Needed: the lower body of a countertop grill, 300,000 a year. It carries a hot cooking plate, the lid's hinge and the mains wiring. Millimetres: x from the middle, y rearward, z up from the cooking face, with the hinge at y 207.

- The face slopes 3° forward and is 50 above the counter at y 0.
- The plate's rim ends at z −4.5 at the sides and rear. Within x ±73 its rear edge dips to z −10.4, as a gutter for drips.
- Plate posts at x ±103, y 28 and 156, carry a 0.3 mm heat shield with its underside at z −16.5, and their 6.6 mm spigots run on through it to z −18.3; 4.2 mm screws go in from below. The posts may reach 211 °C.
- 10 mm hinge pins at x 103 to 110 float down to z −20.
- Lugs 25 wide at x ±87 swing down beside the pins, and drip.
- The open lid, up to 20 N, comes to rest near y 260, z −31.
- The handle, 104 in front of y 0, takes 20 N down without tipping the grill.
- A tray 24 high stands in front of y −4.
- A 7 mm cord leaves at the rear.
- Three mains leads in a 6 mm sleeve, clamped in the base, cross to the lid through the right hinge.

Posts near 211 °C rule out common thermoplastics, so the housing is compression moulded in phenolic with 2.1 mm walls. Four sunk wells take the screws and meet the plate's posts.

The front legs run forward until the feet stand at y 10, just behind the tray, because the handle's lever starts there. Two heels run 60 mm out behind the body. They carry the rear feet, and the open lid lies on their tops.

Each pin rests in a slot in a 3 mm saddle wall. Beside it two round-topped ribs stand under the lug: the lug rolls on them and lifts the pins as the lid opens. Walls shut each hinge bay off from the wiring beside it, and an 8 × 22 mm drain empties it. Only the lid's leads run through the right bay, in their sleeve, which enters by a 6.2 mm slot in the wall.

The cord's hole lies across the mould's pull and needs a side core. Bosses for the cord's clamp and sockets for three crimps are moulded in.

The model, in CadQuery:

```python
"""Base housing."""

from math import atan2, degrees, hypot, radians, tan
import cadquery as cq

deck_height, slope, opening = 50, 3, 109
pivot_y, pivot_z, pivot_to_face = 207, 1, 38
lift = 21  # the pivots float by this much
plate_draft = 2
skirt = 4.5
rim_gap = 0.5
lower_lip_y = -4
lower_lip_r = 20
upper_rear = -13
gutter_half, gutter_side = 73, [(200, 5), (200, -1.7), (230, -9.8), (238.5, -10.8), (239, 5)]  # y, z; under the open lid's wall
block_x = 103
notch_y = 193
lug_x = 87
lug_w = 25
bracket_w = 19
knuckle_r = 5
knuckle_l = 33
slot_play = 0.3
saddle_t = 3
cam_y, cam_z, cam_r, cam_t, cam_pitch = 225, -18.6, 5, 3, 18  # crests of the ribs on which the lugs roll
sleeve_d = 6
loop_y = 92
post_pitch = (206, 128)
post_z = -16.5
spigot_r = 3.3
spigot_h = 1.8
spigot_play = 0.4
post_screw_hole = 5
wall, edge_r = 2.1, 8
base_half, base_side_r, base_crest, base_rear, base_floor, bow_foot, bow_angle = 150, 60, -3, 232, -37, 18, 32
leg_ends, leg_r, leg_h, leg_draft, foot_h = [(129.5, 43), (121, 13.5)], 12.5, 36, 9, 3
plinth_rear, plinth_top, plinth_size, plinth_corner, plinth_draft = 231, -22, (260, 46), 14, 1.5
front_foot, rear_foot, heel_size, heel_corner, heel_slope, lug_clear = (120, 10), (99, 282), (24, 76), 8, 5, 0.8
foot_hole, bay_x, bay_y, bay_wall = 5.2, 46, 182, 1.8
drains = [(lug_x, 203, 8, 22), (22, 216, 3, 14)]  # x, y, width, length: under the hinges, and beside the cord
well_r, vents, vent_pitch, vent_size, vent_y = 5, 11, 14, (3, 28), 54
cord_d, cord_z, cord_hole = 7, -46, 10
clamp_y = 212
clamp_pitch = 18
sleeve_in_base = (36, 208, -28)
sleeve_seat = 4
boss_r, cut_pilot, cut_depth = 4.2, 2.9, 12  # for 3.5 mm thread-cutting screws in bakelite; with its draft the hole is 0.85 to 0.9 d along the thread
crimps, crimp_d, crimp_top, crimp_l = {"live": (18, 196), "neutral": (-20, 196), "earth": (-37, 196)}, 4, -42, 12  # the earth core is the longest
lid_rear = -16
lid_rear_r = 22
skin_z = -39
X_AXIS = (1, 0, 0)
BASE = cq.Location((0, 0, deck_height), X_AXIS, slope)
GROUND = BASE.inverse
BRACKET = cq.Location((0, 0, pivot_to_face), X_AXIS, opening - 180)  # in the lid; level when the lid is open
OPEN = cq.Location((0, pivot_y, pivot_z)) * BRACKET.inverse
LUG_BACK = OPEN * cq.Location((0, upper_rear, -skirt), X_AXIS, 90 - plate_draft)  # the open lug's rear face, seen from below
CORD_EXIT = cq.Location((0, plinth_rear + (cord_z - plinth_top) * tan(radians(plinth_draft)), cord_z), X_AXIS, -90 - plinth_draft)
lid_edge = (OPEN * cq.Location((0, lid_rear + 1.9 + lid_rear_r, skin_z + lid_rear_r))).toTuple()[0]
HEEL_TOP = cq.Location(lid_edge, X_AXIS, -heel_slope) * cq.Location((0, 0, -lid_rear_r))  # touches the open lid
SIDES = (-1, 1)
posts = [(i * post_pitch[0] / 2, loop_y + j * post_pitch[1] / 2) for i in SIDES for j in SIDES]
clamp_screws = [(s * clamp_pitch / 2, 0) for s in SIDES]
spigot_z = post_z - spigot_h
seat_z = spigot_z - 0.2 - wall
front_seat, rear_seat = [(GROUND * cq.Location((x, y, foot_h))).toTuple()[0] for x, y in (front_foot, rear_foot)]


def post(points, z0, z1, r, draft=2):
    """Round bosses or cores of radius r at z1 that widen by their draft toward z0."""
    h, start, direction = abs(z1 - z0), cq.Vector(0, 0, z0), cq.Vector(0, 0, z1 - z0)
    if draft:
        solid = cq.Solid.makeCone(r + h * tan(radians(draft)), r, h, start, direction)
    else:
        solid = cq.Solid.makeCylinder(r, h, start, direction)
    return cq.Workplane().pushPoints(list(points)).eachpoint(lambda loc: solid.moved(loc), True)


def block(at, z, width, length, h, draft=0.6, corner=0):
    """A block that hangs from z, centred on a point, and widens downward by its draft."""
    grow = h * tan(radians(draft))
    top = cq.Sketch().rect(width, length)
    foot = cq.Sketch().rect(width + 2 * grow, length + 2 * grow)
    if corner:
        top = top.vertices().fillet(corner)
        foot = foot.vertices().fillet(corner + grow)
    return cq.Workplane("XY", origin=(at[0], at[1], z)).placeSketch(top, foot.moved(cq.Location((0, 0, -h)))).loft()


def half_space(place, side=1):
    """All that lies above a place's xy plane, or with side = -1 below it."""
    return cq.Workplane(cq.Plane(place)).rect(1000, 1000).extrude(side * 500)


def u_slot(r, depth, length):
    """A drafted slot along x, with its round end about the origin and its mouth at z = depth."""
    mouth = r + depth * tan(radians(1.5))
    return (
        cq.Workplane("YZ")
        .moveTo(r, 0)
        .lineTo(mouth, depth)
        .lineTo(-mouth, depth)
        .lineTo(-r, 0)
        .threePointArc((0, -r), (r, 0))
        .close()
        .extrude(length)
    )


def under_lower_face(depth):
    """All that lies more than depth under the lower cooking face and its rolled lip."""
    r = lower_lip_r - depth
    return (
        cq.Workplane()
        .box(440, 400, 120, centered=(True, False, False))
        .faces(">Z")
        .edges("<Y")
        .fillet(r)
        .translate((0, lower_lip_y - r, -depth - 120))
    )


def pivot_slot(end_z, mouth_z):
    """Half of the upright slot in which the right knuckle floats: it stops at end_z, and is open at mouth_z."""
    return u_slot(knuckle_r + slot_play, mouth_z - end_z - slot_play, 8).translate((block_x - 2, pivot_y, end_z + slot_play))


def gutter():
    """The dip in the lower plate's rear edge that catches what drips off the open lid."""
    half = gutter_half + rim_gap
    low_half = half - 20 * tan(radians(5))
    ends = (
        cq.Workplane("XZ")
        .polyline([(-half, 10), (-half, 0), (-low_half, -20), (low_half, -20), (half, 0), (half, 10)])
        .close()
        .extrude(-300)
    )
    return (
        cq.Workplane("YZ", origin=(-gutter_half - 5, 0, 0))
        .polyline(gutter_side)
        .close()
        .offset2D(rim_gap, "intersection")
        .extrude(2 * (gutter_half + 5))
        .edges("|X")
        .filter(lambda e: e.Center().z < -skirt)
        .fillet(3.5 + rim_gap)
        .intersect(ends)
    )


def thrust_rib(crest_z, root_z):
    """The rib against which the right knuckle's end runs."""
    x = lug_x - bracket_w / 2 + knuckle_l + 2 * slot_play
    return block((x + 1, notch_y + 2 + 25), crest_z, 2, 50, crest_z - root_z)


def base_body(inset):
    """A boat-bowed tub with two legs that run forward to the tray, and a hollow rear plinth, which takes the cord."""
    (x0, y0), (x1, y1) = leg_ends
    span, angle = hypot(x0 - x1, y0 - y1), degrees(atan2(y0 - y1, x0 - x1))
    foot_r = leg_r - inset
    top_r = foot_r + leg_h * tan(radians(leg_draft))
    plinth = block(
        (0, plinth_rear - plinth_size[1] / 2),
        plinth_top,
        plinth_size[0] - 2 * inset,
        plinth_size[1] - 2 * inset,
        50,
        -plinth_draft,
        plinth_corner - inset,
    )
    legs = (
        cq.Workplane(cq.Plane(GROUND))
        .center((x0 + x1) / 2, (y0 + y1) / 2)
        .slot2D(span + 2 * foot_r, 2 * foot_r, angle)
        .workplane(offset=leg_h)
        .slot2D(span + 2 * top_r, 2 * top_r, angle)
        .loft()
        .mirror("YZ", union=True)
        .union(plinth)
        .intersect(half_space(GROUND * cq.Location((0, 0, foot_h + inset))))
        .faces(cq.selectors.DirectionMinMaxSelector(cq.Plane(GROUND).zDir, False))
        .edges()
        .fillet(3.5 - inset)
    )

    nose = bow_foot + (base_floor - 2) / tan(radians(bow_angle))
    side = (
        cq.Workplane("YZ", origin=(-base_half - 1, 0, 0))
        .polyline([(nose, 2), (bow_foot, base_floor), (base_rear - 1, base_floor), (base_rear + 0.2, 2)])
        .close()
    )
    if inset:
        side = side.offset2D(-inset)
    section = (
        cq.Workplane("XZ", origin=(0, 300, base_crest))
        .slot2D(2 * (base_half - inset), 2 * (base_side_r - inset))
        .extrude(600)
    )
    return (
        side.extrude(2 * (base_half + 1))
        .edges(cq.selectors.NearestToPointSelector((0, bow_foot, base_floor)))
        .fillet(40 - inset)
        .edges(cq.selectors.NearestToPointSelector((0, base_rear, base_floor)))
        .fillet(10 - inset)
        .intersect(section)
        .edges("not |X")
        .filter(lambda e: e.Center().z < base_crest - 1)
        .fillet(edge_r - inset)
        .union(legs)
    )


def clamp_seat(d):
    """Two bosses for a clamp, and between them the cable's saddle, d below their tops."""
    return (
        block((0, 0), -d, clamp_pitch, 3, 30)
        .union(post(clamp_screws, -40, 0, boss_r, 0.6))
        .cut(post(clamp_screws, 0, -cut_depth, cut_pilot / 2, 0.55))
    )


def bay_walls():
    """They shut the right hinge off from the wiring, so that what drips in there leaves by the drain."""
    x, y = bay_x + 75, bay_y + 50
    bay = block((x + bay_wall, y + bay_wall), -skirt, 150, 100, 60, -0.6, 6 - bay_wall)
    return block((x, y), -skirt, 150, 100, 60, 0.6, 6).cut(bay)


def cams():
    """Two round-topped ribs. The right lug rolls on them, which lifts the pivot and keeps the lid clear of the plate's gutter and its covers over the hinge pins; open, it lies on a small flat."""
    cam = (
        block((lug_x - cam_pitch / 2, cam_y), cam_z, cam_t, 2 * cam_r + 0.4, 45)
        .faces(">Z")
        .edges("|X")
        .fillet(cam_r)
    )
    return cam.union(cam.translate((cam_pitch, 0, 0))).intersect(half_space(LUG_BACK))


def lug_gap():
    """The notch in the base's rear wall through which the right lug swings."""
    half = lug_w / 2 + 2
    low_half = half - 50 * tan(radians(2))
    return (
        cq.Workplane("XZ", origin=(lug_x, base_rear - wall - 6, 0))
        .polyline([(-half, 0), (-low_half, -50), (low_half, -50), (half, 0)])
        .close()
        .extrude(-12)
        .intersect(half_space(LUG_BACK * cq.Location((0, 0, lug_clear)), -1))
    )


def heel():
    """The right heel: the open lid lies on its top."""
    y = rear_seat[1] + heel_size[0] / 2 - heel_size[1] / 2
    return (
        block((rear_foot[0], y), plinth_top, *heel_size, 50, -0.6, heel_corner)
        .intersect(half_space(HEEL_TOP, -1))
        .intersect(half_space(GROUND * cq.Location((0, 0, foot_h))))
    )


def heel_hollow():
    """Cores the right heel from below, round a post with the socket for the foot's stem."""
    x, y, z = rear_seat
    inset = wall + 0.8
    length = y + heel_size[0] / 2 - inset - plinth_rear - 1
    return (
        block((x, plinth_rear + 1 + length / 2), plinth_top, heel_size[0] - 2 * inset, length, 50, 0.6, heel_corner - inset)
        .cut(post([(x, y)], plinth_top, z - 1, foot_hole, 0.6))
        .union(post([(x, y)], z - 2, plinth_top, foot_hole / 2 - 0.4, 0.6))
        .intersect(half_space(HEEL_TOP * cq.Location((0, 0, -wall)), -1))
    )


cord_clamp = clamp_seat(cord_d).translate((0, clamp_y, cord_z + cord_d / 2))
sleeve_clamp = (
    clamp_seat(sleeve_seat)
    .rotate((0, 0, 0), (0, 0, 1), 90)
    .translate((sleeve_in_base[0], sleeve_in_base[1], sleeve_in_base[2] + sleeve_seat / 2))
)
inner = (
    block((block_x + saddle_t / 2, notch_y + 2 + 25), -skirt, saddle_t, 50, 60)
    .union(thrust_rib(-skirt, -60))
    .union(bay_walls())
    .union(cams())
    .mirror("YZ", union=True)
    .union(post(posts, base_floor, post_z, well_r + wall, 1.5))  # the tops of the wells clamp the heat shield
    .union(cord_clamp)
    .union(sleeve_clamp)
    .union(post(crimps.values(), -60, crimp_top - crimp_l / 2, crimp_d, 1))  # the crimps stand in these sockets, kept there by their leads
    .cut(u_slot(sleeve_d / 2 + 0.1, 30, 6).translate((bay_x - 2, sleeve_in_base[1], sleeve_in_base[2])))
    .intersect(base_body(wall / 2))
)

part = (
    base_body(0)
    .union(heel().mirror("YZ", union=True))
    .cut(base_body(wall))
    .cut(heel_hollow().mirror("YZ", union=True))
    .cut(lug_gap().mirror("YZ", union=True))
    .union(inner)
    .intersect(under_lower_face(skirt + rim_gap))
    .cut(gutter())
    .cut(pivot_slot(pivot_z - lift, -skirt).mirror("YZ", union=True))
)

# the sunk seats of the four screws that draw the housing onto its plate, with holes for each screw and for the spigot of the plate's post
part = (
    part.cut(post(posts, base_floor, seat_z, well_r, 1.5))
    .cut(post(posts, seat_z, post_z, post_screw_hole / 2, 0))
    .cut(post(posts, post_z, seat_z + wall, spigot_r + spigot_play))
)

part = part.cut(post(crimps.values(), crimp_top, crimp_top - crimp_l, crimp_d / 2 + 0.1, 0.6))
foot_x, foot_y, foot_z = front_seat
part = part.cut(post([(s * foot_x, foot_y) for s in SIDES], foot_z - 1, foot_z + wall + 1, foot_hole / 2, 0))
part = part.cut(cq.Workplane(cq.Plane(CORD_EXIT)).workplane(offset=1).circle(cord_hole / 2).extrude(-wall - 2))
for x, y, w, length in drains:
    part = part.cut(cq.Workplane("XY", origin=(0, 0, -65)).pushPoints([(-x, y), (x, y)]).slot2D(length, w, 90).extrude(15))
part = part.cut(
    cq.Workplane("XY", origin=(0, vent_y, base_floor))
    .rarray(vent_pitch, 1, vents, 1)
    .slot2D(vent_size[1], vent_size[0], 90)
    .extrude(wall)
)

result = part
```
